This part joins a welding machine's column to its travel rails and holds the travel motor; 60 a year. From its centre, x across and y along the rails, four rail blocks, 60 by 97 mm, lie at (±115, ±180) with M8 threads on a 40 mm square. The column's foot plate covers y = -230 to 85 on top, with M12 bolts at x = ±120, y = -121, -63, -5 and 53, and 10 mm dowels at (-120, -91) and (120, 24). A reducer 90 mm in diameter passes through at (-33, 162), standing on a plate that is hung underneath by M8 screws at ±28 by ±60 mm, and must shift in x to set its pinion. A buffer striker hangs below at x = 43, by M8 screws at y = 0 and ±80. Up to 2,600 N and a tipping moment of 500 N m about the y axis come down the column.

Everything here must share one flat plane, so I take 20 mm S235 plate, grind it to 19 mm and mill the rest. The outline is 290 by 500 mm; its width just covers the blocks.

The foot plate lies over some of the block and striker screws. Their heads are therefore sunk 8.5 mm, and the column sits flat. The M12 threads go through the full 19 mm. Shared over 240 mm and four bolts, 500 N m pulls each by only about 520 N, so stiffness matters more than strength.

The reducer's window is 96 by 94 mm. Beside it, four 9 mm slots allow 3 mm of movement in x to set the mesh. Two reamed 8 mm holes at (81, ±205) take pins that two of the blocks are pushed against, which squares the column to its travel. Blind dowel holes keep the column's dowels from dropping out.

The model, in build123d:

```python
"""Carriage."""

from build123d import *

PITCH = {3: 0.5, 4: 0.7, 5: 0.8, 6: 1.0, 8: 1.25, 10: 1.5, 12: 1.75}
CLEAR = {3: 3.4, 4: 4.5, 5: 5.5, 6: 6.6, 8: 9, 10: 11, 12: 13.5}
COUNTERBORE = {5: 9.5, 6: 11, 8: 14.5, 10: 17.5}
SHEET = 2
STRIP = 3
GUIDE_30 = dict(w=28, h=26, screw=8, pitch=80, sink=(14, 12), length=2680, holes=34, top=45, skirt=6, bw=60, bl=97, across=40, along=40, tap=(8, 10))
GUIDE_PIN = (8, 30)  # pressed in with retaining compound; two blocks of each axis are pushed against them, which sets the axes square
RACK_MODULE = 2
PINION_TEETH = 20
RACK_PITCH_LINE = 22
PINION_R = RACK_MODULE * PINION_TEETH / 2
BASE_L = 2960
MID_Y = BASE_L / 2
WAY_X = 65
GAUGE = 230
RACK_OFFSET = 40
STRIKER_X = 108
CARRIAGE_W, CARRIAGE_L, CARRIAGE_T, TRAVEL_BLOCK_Y = 290, 500, 19, 180  # ground from 20 plate
TRAVEL_MOTOR = (-GAUGE / 2 + RACK_OFFSET + RACK_PITCH_LINE + PINION_R, 162)
TRAVEL_WINDOW = (96, 94)
MESH_SLOT = 3
SCREW_Y = 1308
DOWEL_DEPTH = 12
CHAIN_END = 40
TRAVEL_CHAIN = dict(w=65, h=32, link=45, r=82, fixed=740, moving=645)
TRAVEL_BEND_Y = 778
DISTRIBUTOR = (16, 56, 12)
CUT = Mode.SUBTRACT
DOWN = (Align.CENTER, Align.CENTER, Align.MAX)
TURNED = {"+Z": (0, 0, 0), "-Z": (180, 0, 0), "+X": (0, 90, 0), "-X": (0, -90, 0), "+Y": (-90, 0, 0), "-Y": (90, 0, 0)}


def span(size, middle=0):
    return middle - size / 2, middle + size / 2


def row(count, pitch, middle=0):
    return [middle + (k - (count - 1) / 2) * pitch for k in range(count)]


def grid(xs, ys, zs):
    """Every point with one of these x, y and z; a single number stands for itself."""
    xs, ys, zs = (v if isinstance(v, (list, tuple)) else [v] for v in (xs, ys, zs))
    return [(x, y, z) for x in xs for y in ys for z in zs]


def shifted(points, x=0, y=0, z=0):
    return [(a + x, b + y, c + z) for a, b, c in points]


def facing(side, points):
    """Places on a face that looks toward that side."""
    return [Location(point, TURNED[side]) for point in points]


def drill(side, points, d, depth):
    with Locations(*facing(side, points)):
        Cylinder(d / 2, depth, align=DOWN, mode=CUT)


def tap(side, points, size, depth, blind=True):
    """A thread at its major diameter; under a blind one the tap drill goes three pitches on."""
    drill(side, points, size, depth)
    if blind:
        drill(side, points, round(size - PITCH[size], 1), depth + 3 * PITCH[size])


def dowel_holes(points, d, side="+Z"):
    """Blind, so that no dowel can drop out; the drill goes 0.5 past the reamer."""
    drill(side, points, d, DOWEL_DEPTH)
    drill(side, points, d - 0.2, DOWEL_DEPTH + 0.5)
    with Locations(*(at * Pos(0, 0, -DOWEL_DEPTH - 0.5) for at in facing(side, points))):
        Cone(0, (d - 0.2) / 2, 0.3 * (d - 0.2), align=DOWN, mode=CUT)


def counterbore(side, points, size, depth, sink=None):
    drill(side, points, CLEAR[size], depth)
    drill(side, points, COUNTERBORE[size], sink or size + 0.5)


def outline(plane, corners, radius=0):
    with BuildSketch(plane) as sketch:
        Polygon(*corners, align=None)
        if radius:
            fillet(sketch.vertices(), radius)
    return sketch.sketch


def oblong(plane, us, vs, radius=0):
    return outline(plane, [(us[0], vs[0]), (us[1], vs[0]), (us[1], vs[1]), (us[0], vs[1])], radius)


def pairs(middles, pitch):
    return [v for middle in middles for v in span(pitch, middle)]


BELLOWS_FLAP = 16
FLAP_XS = row(3, 70)
TRAVEL_BLOCK_HOLES = grid(pairs(span(GAUGE), GUIDE_30["across"]), pairs(span(2 * TRAVEL_BLOCK_Y), GUIDE_30["along"]), 0)
TRAVEL_PLATE_HOLES = grid(span(56), span(120), 0)
SKIRT_HOLES = grid(-CARRIAGE_W / 2 - SHEET, (-30, 230), -CARRIAGE_T / 2)
STRIKER_HOLES = grid(0, row(3, 80), 0)
TRAVEL_PINS = grid((GAUGE - GUIDE_30["bw"] - GUIDE_PIN[0]) / 2, span(410), 0)
DISTRIBUTOR_HOLES = grid(-3, span(30), DISTRIBUTOR[2])
CARRIAGE_DISTRIBUTOR_X, RACK_OILER_AT = (DISTRIBUTOR[0] - CARRIAGE_W) / 2, (TRAVEL_MOTOR[0] - PINION_R, 0, -CARRIAGE_T)
COLUMN_BOLTS = grid(span(240), row(4, 58, 138), 0)
COLUMN_DOWELS = [(-120, 81, 0), (120, 196, 0)]
TOW_ARM_Y, TOW_ARM_HOLES = TRAVEL_BEND_Y + TRAVEL_CHAIN["moving"] - CHAIN_END / 2, grid(-STRIP, span(24), 0)

x, y = TRAVEL_MOTOR
with BuildPart() as carriage:
    extrude(oblong(Plane.XY, span(CARRIAGE_W), span(CARRIAGE_L), 5), -CARRIAGE_T)
    extrude(oblong(Plane.XY, span(TRAVEL_WINDOW[0], x), span(TRAVEL_WINDOW[1], y), 6), -CARRIAGE_T, mode=CUT)  # the reducer's window
    with BuildSketch():  # slots that set the mesh
        with Locations(*shifted(TRAVEL_PLATE_HOLES, x, y)):
            SlotCenterToCenter(MESH_SLOT, CLEAR[8])
    extrude(amount=-CARRIAGE_T, mode=CUT)
    counterbore("+Z", TRAVEL_BLOCK_HOLES + shifted(STRIKER_HOLES, STRIKER_X - WAY_X), 8, CARRIAGE_T)
    tap("+Z", shifted(COLUMN_BOLTS, y=SCREW_Y - MID_Y), 12, CARRIAGE_T, blind=False)
    dowel_holes(shifted(COLUMN_DOWELS, y=SCREW_Y - MID_Y), 10)
    tap("+Z", grid(FLAP_XS, span(CARRIAGE_L - BELLOWS_FLAP), 0), 4, 8)
    tap("-X", shifted(TOW_ARM_HOLES, STRIP - CARRIAGE_W / 2, TOW_ARM_Y - MID_Y, -CARRIAGE_T / 2), 6, 12)
    tap("-X", shifted(SKIRT_HOLES, SHEET), 5, 10)
    drill("+Z", TRAVEL_PINS, GUIDE_PIN[0], CARRIAGE_T)
    tap("-Z", shifted(DISTRIBUTOR_HOLES, CARRIAGE_DISTRIBUTOR_X, 0, -CARRIAGE_T - DISTRIBUTOR[2]), 4, 10)
    tap("-Z", [RACK_OILER_AT], 6, 8)

result = carriage.part
```
